This rotor carries a blade over a dicing grid. Heights are from the top of four fixed runners at radius 88.8 to 92.2 mm, on which it turns clockwise at up to 600 rpm. The deck lies 3 mm below and the grid's knives 3.2 mm below; a wall surrounds it at radius 93. Four steel tabs reach in to radius 89.2, at 9.4 mm up, and hold it against 180 N of lift from the blade. The blade is 1.2 mm thick and slopes back at 12.5 degrees. Its edge is 7.5 mm up and 16.5 mm ahead of the axis, with 66 mm exposed. A six-lobed spindle, 24.6 mm over the lobes and 17.5 between, brings 5 N m. A bush with a 28.6 mm bore and a 35 mm head, its top 0.2 mm below the datum, centres the rotor. Food must drop past it ahead of the blade. Fingers lift it out for washing at 70 °C. A cap, welded on the hub afterwards, closes the pockets in its top and overhangs each finger hollow by 3.5 mm, to give the fingers a hold. Yearly: 30,000.

Stiffness matters most, since the lift bends the rotor away from the grid. I take PBT-GF30 and mould it round the finished blade, so hub, plate, rim and steel become one piece.

The plate is 3 mm thick and left open ahead of the blade. Outside the rim a 184 mm flange runs on the runners; its top, at 9 mm, clears the tabs by 0.4 mm. A groove 3 mm wide and 6 mm deep cores the flange to even walls, and is partly filled behind the blade's outer end, where the load enters. The rim reaches 2.3 mm below the runners' tops and shields them from food.

The hub's lobed socket is 10 mm deep: 5 N m puts about 78 N on each lobe, or 2 MPa. A 28.2 mm sleeve below runs in the bush. Two hollows in the hub take the fingers, and pockets keep its walls even.

The model, in FreeCAD:

```python
"""Disc. Heights in the program count from 39 mm below the runners' tops; the last line moves the origin up to them."""

import FreeCAD as App
import Part
from FreeCAD import Vector
from math import cos, radians, sin, tan

DRAFT, RIB_DRAFT = 1, 0.6
WALL = 2.5
BLEND = 0.7
RIM_IN_R, RIM_R, RIM_TOP, RIM_FOOT = 84, 88, 52, 36.7  # the foot runs clear of the deck, and keeps food from the glides
FLANGE_R, FLANGE_TOP, FLANGE_EDGE = 92, 48, 0.3
GROOVE_IN_R, GROOVE_R, GROOVE_TOP, GROOVE_BLEND = 87, 90, 45, 1.4  # it cores the flange, and takes a brush
BACKING_Y, BACKING_W, BACKING_Z = -2.5, 22, 41  # the groove is filled behind the blade's tang
PIP_ANGLES, PIP_Z, PIP_R, PIP_H = (66, 134), 47.5, 2, 0.15  # two low pips inside the rim
PLATE_Z, PLATE_TOP, PLATE_END_ANGLE, PLATE_NOSE_Y, PLATE_NOSE_R = 39, 42, 222, 24.5, 1.5
CHEEK_X, CHEEK_T, CHEEK_L, SEAT_END_Y = 14.5, 3.5, 9, PLATE_NOSE_Y + 1  # the cheek holds the inner end of the blade's tail
HUB_R, HUB_TOP = 22, 49
POCKET_R, POCKET_AT, POCKET_L, POCKET_W = 17.5, 16.5, 10, 2
SLEEVE_R, SLEEVE_IN_R, SLEEVE_Z = 14.1, 12.6, 30
LOBES, LOBE_CENTRES = 6, (9.5, 12)
GRIP_ANGLE, GRIP_Z, GRIP_AT, GRIP_R = 30, 44.5, 17, 18
BUSH_HEAD_R = 17.5
BLADE_T, BLADE_W, BLADE_BEVEL, BLADE_SLOPE = 1.2, 36, 15, 12.5
EDGE_Y, EDGE_Z = -16.5, 46.5
TAIL_L, TAIL_BEND, TAIL_R, TAIL_CORNER = 4, 14, 3, 3.8
HUB_END = [(12.5, BLADE_W, 0), (12.5, 31.5, 2), (18.5, 22.5, 8), (18.5, 10.5, 6), (15, 4, 1.5), (17, 0, 0)]
RIM_END = [(82.6, 0, 0), (83.6, 5, 1), (86.7, 6, 1.5), (87.5, 15, 30), (87.3, 22, 1.5), (85.2, 23.5, 1), (83, 35, 2), (83, BLADE_W, 0)]
KEY_SLOTS, KEY_SLOT_L, KEY_SLOT_W = [(20.8, -EDGE_Y), (85, 15)], 5, 1.5  # the plastic keys through these
BLADE_PLACE = App.Placement(Vector(0, EDGE_Y, EDGE_Z), App.Rotation(Vector(1, 0, 0), -BLADE_SLOPE))
ORIGIN, X, Y, Z = Vector(0, 0, 0), Vector(1, 0, 0), Vector(0, 1, 0), Vector(0, 0, 1)


def rounded_polygon(corners, up=Y):
    """A face through corners (x, y) or (x, y, radius)."""
    points = [X * corner[0] + up * corner[1] for corner in corners]
    turns = []
    for k, (point, corner) in enumerate(zip(points, corners)):
        if not any(corner[2:]):
            turns.append([point])
            continue
        radius = corner[2]
        before = (points[k - 1] - point).normalize()
        after = (points[(k + 1) % len(points)] - point).normalize()
        half = before.getAngle(after) / 2
        middle = (before + after).normalize() * (radius / sin(half) - radius)
        turns.append([point + before * (radius / tan(half)), point + middle, point + after * (radius / tan(half))])
    edges = []
    for k, turn in enumerate(turns):
        edges.append(Part.makeLine(turns[k - 1][-1], turn[0]))
        if len(turn) == 3:
            edges.append(Part.Arc(*turn).toShape())
    return Part.Face(Part.Wire(edges))


def ring(*section, seam=0):
    """A section through corners (radius, height), revolved about z from the seam's angle."""
    return rounded_polygon(section, Z).revolve(ORIGIN, Z, 360).rotated(ORIGIN, Z, seam)


def prism(points, way):
    return Part.Face(Part.makePolygon([*points, points[0]])).extrude(way)


def slot(centre, length, width, height):
    """A round-ended slot, long in y, upward from its centre."""
    radius = width / 2
    side, end = X * radius, Y * (length / 2 - radius)
    a, b, c, d = centre - side - end, centre + side - end, centre + side + end, centre - side + end
    edges = [
        Part.Arc(a, centre - end - Y * radius, b).toShape(),
        Part.makeLine(b, c),
        Part.Arc(c, centre + end + Y * radius, d).toShape(),
        Part.makeLine(d, a),
    ]
    return Part.Face(Part.Wire(edges)).extrude(Z * height)


def at_grips(shape):
    return [shape.rotated(ORIGIN, Z, angle) for angle in (GRIP_ANGLE, GRIP_ANGLE + 180)]


def lobed_outline(grow):
    angles = [radians(GRIP_ANGLE + k * 180 / LOBES) for k in range(2 * LOBES)]
    centres = [Vector(cos(a), sin(a), 0) * LOBE_CENTRES[k % 2] for k, a in enumerate(angles)]
    arcs = []
    for k, centre in enumerate(centres):
        out, before, after = (-1) ** k, centres[k - 1] - centre, centres[(k + 1) % len(centres)] - centre
        radius = after.Length / 2 + out * grow
        arcs.append(Part.Arc(*[centre + way.normalize() * radius for way in (before, centre * out, after)]).toShape())
    return Part.Wire(arcs)


def lobed_prism(grow, depth, angle):
    """The lobes from the hub's top downward, narrowing by a draft angle."""
    top = lobed_outline(grow).translated(Vector(0, 0, HUB_TOP))
    bottom = lobed_outline(grow - depth * tan(radians(angle))).translated(Vector(0, 0, HUB_TOP - depth))
    return Part.makeLoft([top, bottom], True, True)


def finger_hollows(reach, radius, depth, angle):
    foot_r = radius - depth * tan(radians(angle))
    return at_grips(Part.makeCone(foot_r, radius, depth, Vector(reach + radius, 0, HUB_TOP - depth)))


def hub_pockets(depth):
    foot_r = POCKET_R - depth * tan(radians(DRAFT))
    pockets = Part.makeCone(foot_r, POCKET_R, depth, Vector(0, 0, HUB_TOP - depth)).rotated(ORIGIN, Z, GRIP_ANGLE)
    pockets = pockets.cut(lobed_prism(2, depth, -DRAFT))
    return pockets.cut(finger_hollows(GRIP_AT - 4, GRIP_R, depth, -DRAFT))


def make_blade():
    tail_from, tail_to = HUB_END[0][0], RIM_END[-1][0]
    blade = rounded_polygon(HUB_END + RIM_END).extrude(Z * BLADE_T)
    slots = [slot(Vector(x, y, 0), KEY_SLOT_L, KEY_SLOT_W, BLADE_T) for x, y in KEY_SLOTS]
    # The tail is bent down, and gives the slice its last push
    bend_axis = Vector(0, BLADE_W, -TAIL_R), Vector(-1, 0, 0)
    section = [Vector(x, BLADE_W, z) for x, z in ((tail_from, 0), (tail_to, 0), (tail_to, BLADE_T), (tail_from, BLADE_T))]
    bend = Part.Face(Part.makePolygon([*section, section[0]])).revolve(*bend_axis, TAIL_BEND)
    tail_end = BLADE_W + TAIL_L
    tail = prism([
        Vector(tail_from, BLADE_W, 0),
        Vector(tail_to, BLADE_W, 0),
        Vector(tail_to, tail_end - TAIL_CORNER, 0),
        Vector(tail_to - TAIL_CORNER, tail_end, 0),
        Vector(tail_from + TAIL_CORNER, tail_end, 0),
        Vector(tail_from, tail_end - TAIL_CORNER, 0),
    ], Z * BLADE_T).rotated(*bend_axis, TAIL_BEND)
    bevel = prism(
        [Vector(0, 0, 0), Vector(0, BLADE_T / tan(radians(BLADE_BEVEL)), BLADE_T), Vector(0, 0, BLADE_T)],
        X * RIM_R,
    )
    return blade.cut(slots).fuse([bend, tail]).cut(bevel)


def under_blade():
    """The wedge between the deck and the blade."""
    bend = App.Placement(Vector(0, BLADE_W, -TAIL_R), App.Rotation(X, -TAIL_BEND))
    tail = [bend.multVec(Vector(0, y, TAIL_R + BLADE_T / 2)) for y in (0, TAIL_L)]
    places = [Vector(0, 0, 0), Vector(0, 5, BLADE_T / 2), *tail]
    line = [(point.y, point.z) for point in map(BLADE_PLACE.multVec, places)]
    outline = [(EDGE_Y - BLEND, RIM_FOOT), (EDGE_Y - BLEND, PLATE_Z), *line,
               (PLATE_NOSE_Y, PLATE_Z), (SEAT_END_Y, PLATE_Z), (SEAT_END_Y, RIM_FOOT)]
    return prism([Vector(CHEEK_X - CHEEK_T, y, z) for y, z in outline], X * RIM_R)


def disc_moulding():
    """The disc before the blade's room is taken out."""
    end_x, end_y = [2 * RIM_R * f(radians(PLATE_END_ANGLE)) for f in (cos, sin)]
    plate_t = PLATE_TOP - PLATE_Z
    outline = [(0, 0), (end_x, end_y), (RIM_R, end_y), (RIM_R, PLATE_NOSE_Y), (CHEEK_X, PLATE_NOSE_Y), (CHEEK_X, 0)]
    opening = prism([Vector(x, y, PLATE_Z) for x, y in outline], Z * plate_t)
    # open ahead of the blade, where the food drops onto the grid
    plate = Part.makeCylinder(RIM_IN_R + 1, plate_t, Vector(0, 0, PLATE_Z))
    plate = plate.cut(Part.makeCylinder(HUB_R - 1, plate_t, Vector(0, 0, PLATE_Z))).cut(opening)
    nose = [
        edge for edge in plate.Edges
        if all(abs(v.Y - PLATE_NOSE_Y) < 1e-5 and abs(v.Z - PLATE_TOP) < 1e-5 for v in edge.Vertexes)
    ]
    plate = plate.makeFillet(PLATE_NOSE_R, nose)

    # The seats carry the blade's ends, and lean the other way to leave the mould downward
    hub_seat, rim_seat = [
        ring(*[(radius + way * proud, z) for proud, z in ((-2, RIM_FOOT), (0.3, RIM_FOOT), (0.6, FLANGE_TOP), (-2, FLANGE_TOP))],
             seam=180)
        for radius, way in ((HUB_R, 1), (RIM_IN_R, -1))
    ]
    cheek = Part.makeBox(CHEEK_T, CHEEK_L, PLATE_Z - RIM_FOOT, Vector(CHEEK_X - CHEEK_T, SEAT_END_Y - CHEEK_L, RIM_FOOT))
    seats = hub_seat.fuse(rim_seat).common(under_blade()).fuse(cheek)

    disc = ring((RIM_IN_R, RIM_FOOT), (RIM_IN_R - 0.05, PLATE_Z), (RIM_IN_R + 0.1, RIM_TOP, BLEND), (RIM_R, RIM_TOP, BLEND),  # rim
                (RIM_R + 0.1, FLANGE_TOP, FLANGE_EDGE), (FLANGE_R - 0.1, FLANGE_TOP, FLANGE_EDGE), (FLANGE_R, PLATE_Z),  # flange
                (GROOVE_R + 0.1, PLATE_Z), (GROOVE_R, GROOVE_TOP, GROOVE_BLEND), (GROOVE_IN_R, GROOVE_TOP, GROOVE_BLEND), (GROOVE_IN_R - 0.1, RIM_FOOT))
    backing_top = GROOVE_TOP + 1
    top_w = BACKING_W / 2
    foot_w = top_w - (backing_top - BACKING_Z) * tan(radians(DRAFT))
    backing = prism([
        Vector(RIM_R - BACKING_W / 2, BACKING_Y + y, z)
        for y, z in ((-foot_w, BACKING_Z), (foot_w, BACKING_Z), (top_w, backing_top), (-top_w, backing_top))
    ], X * BACKING_W)
    backing = backing.common(ring((GROOVE_IN_R - 1, BACKING_Z), (GROOVE_R + 1, BACKING_Z),
                                  (GROOVE_R + 1, backing_top), (GROOVE_IN_R - 1, backing_top)))
    disc = disc.fuse(backing)
    pip = Part.makeSphere(PIP_R, Vector(RIM_IN_R - PIP_H + PIP_R, 0, PIP_Z))
    for angle in PIP_ANGLES:
        disc = disc.fuse(pip.rotated(ORIGIN, Z, angle))
    hub = ring((0, PLATE_Z), (0, HUB_TOP), (HUB_R - 0.15, HUB_TOP, 0.3), (HUB_R, PLATE_Z),  # hub
               (HUB_R - 1, PLATE_Z), (HUB_R - 1, RIM_FOOT), (BUSH_HEAD_R + BLEND, RIM_FOOT), (BUSH_HEAD_R + BLEND, PLATE_Z),  # it keeps food from the bush
               (SLEEVE_R, PLATE_Z), (SLEEVE_R - 0.1, SLEEVE_Z, 0.5), (SLEEVE_IN_R + 0.1, SLEEVE_Z, 0.5), (SLEEVE_IN_R, PLATE_Z),  # sleeve
               seam=GRIP_ANGLE)
    disc = disc.fuse(hub).fuse(plate).fuse(seats)
    disc = disc.cut(lobed_prism(0.1, HUB_TOP - PLATE_Z, RIB_DRAFT))
    disc = disc.cut(finger_hollows(GRIP_AT, GRIP_R, HUB_TOP - GRIP_Z, DRAFT))
    # Pockets under the cap and under the finger hollows keep the hub's walls even
    disc = disc.cut(hub_pockets(HUB_TOP - PLATE_TOP))
    grip_pockets = at_grips(slot(Vector(POCKET_AT, 0, PLATE_Z), POCKET_L, POCKET_W, WALL))
    return disc.cut(grip_pockets)


moulding, blade = disc_moulding(), make_blade()
blade.Placement = BLADE_PLACE
result = moulding.cut(blade).removeSplitter().translated(Vector(0, 0, -PLATE_Z))
Part.show(result)
```
